We need a post that holds one sensor of a light barrier beside a sheet metal storage tower. The fitter clamps the sensor on at site, anywhere from 2,000 to 2,700 mm above the floor. His clamp takes round bars of 20 to 30 mm.

The post is welded upright on a box tube whose top face is 1,890 above the floor. Its centre is 30 from the tube's inner side face and 25 from the tube's end. The tube's corners are rounded, so the flat begins 16 from the side face.

The sensor weighs under 1 kg. Allow for somebody leaning on the top with 200 N. The hall is dry and dusty. There are two posts a machine, 80 a year.

A round bar lets the clamp slide and turn freely, so the post is a plain length of bar, sawn square, welded and painted.

It is 880 long and ends at 2,770, which leaves 70 above the highest sensor position for the clamp.

The diameter is 25. A 30 bar would reach to 15 from the side face and stand on the tube's rounded corner; the 25 bar stays at 17.5, on the flat. A 20 bar would bend 2.4 times as far.

With 200 N at the top, the foot sees 200 x 880 / 1,534 = 115 MPa and the top moves 11 mm. S355 carries that with a factor of 3. No holes are needed, because the sensor comes with its clamp.

The model, in CadQuery:

```python
"""Sensor post."""

import cadquery as cq

UPPER_CHORD_TOP = 1890
POST_TOP = 2770
DIAMETER = 25
LENGTH = POST_TOP - UPPER_CHORD_TOP

result = cq.Workplane("XY").circle(DIAMETER / 2).extrude(LENGTH / 2, both=True)
```
